- Carries the goalkeeper of a foosball table; the player slides and turns it by a handle at one end.
- Datum: the goalkeeper's centre. He is held by an M4 screw through the rod, and so is a stop collar at 217 mm to each side. All three bores are 16.25 mm, and their screws must lie in one plane.
- Bearings, bored 16.3 mm, sit in walls with inner faces 343 mm from mid-table and end at 387 mm. Travel is 93.5 mm each way.
- The handle's mouth is 542 mm from the datum. It takes 106 mm of rod and an M6 screw 9 mm inside the mouth, square to the others.
- The other end must never leave its bearing, and must be blunt.
- Load: 150 N sideways at the middle of the 114 mm handle, fully drawn out.
- Sweaty hands, indoors. 6,000 a year.

Drawn out, the load acts about 350 mm beyond the wall, so the bending moment there is 52 Nm. The weakest place is the collar's screw hole, just inside the wall, at about 230 MPa. Mild steel yields at 235, so the rod is cold-drawn E355+C tube with 450 MPa or more.

The tube is 16 mm with a 3 mm wall. It weighs 1.1 kg where a solid bar would weigh 1.8, and the player has to stop that mass at every save.

The bare end is 488 mm from the datum. At full draw it still stands 7.5 mm beyond its bearing. With the handle's 106 mm the length is 1,136 mm. The bore is chamfered 0.5 mm at the bare end for a push-in plug.

The tube is sawn and drilled in a jig, which keeps the three M4 holes in one plane. All holes are tapped through both walls, so the screws have no play in the rod. Chrome resists sweat and slides well.

The model, in OpenSCAD:

```openscad
// Goalkeeper rod.

$fn = 96;

ROD_D = 16;
ROD_WALL = 3;
ROD_DEBURR = 0.5;
CROSS_D = 4;
COLLAR_Y = 217;
HANDLE_ROD = 106;
HANDLE_SCREW_D = 6;
HANDLE_SCREW = 9;
RODS = [
    ["Goalkeeper", 0, 1, 0, 542, 488],
    ["Defence", 1, 2, 247, 610, 572],
    ["Midfield", 3, 5, 124, 510, 450],
    ["Attack", 5, 3, 188, 555, 508]
];

function spec(kind) = RODS[search([kind], RODS)[0]];

function figures(kind) =
    let (count = spec(kind)[2], pitch = spec(kind)[3])
    [for (i = [0 : count - 1]) (i - (count - 1) / 2) * pitch];

function collars(kind) = kind == "Goalkeeper" ? [-COLLAR_Y, COLLAR_Y] : [];

kind = "Goalkeeper";

reach = spec(kind)[4];
bare = spec(kind)[5];

module rod() {
    r = ROD_D / 2;
    bore_r = r - ROD_WALL;
    rotate([-90, 0, 0])
        rotate_extrude()
            polygon([
                [bore_r, -reach - HANDLE_ROD],
                [r, -reach - HANDLE_ROD],
                [r, bare],
                [bore_r + ROD_DEBURR, bare],
                [bore_r, bare - ROD_DEBURR]
            ]);
}

module cross_holes() {
    for (y = concat(figures(kind), collars(kind)))
        translate([0, y, 0])
            rotate([0, 90, 0])
                cylinder(d = CROSS_D, h = 2 * ROD_D, center = true);
}

// tapped through both walls
module handle_hole() {
    translate([0, -reach - HANDLE_SCREW, 0])
        cylinder(d = HANDLE_SCREW_D, h = 2 * ROD_D, center = true);
}

difference() {
    rod();
    cross_holes();
    handle_hole();
}
```
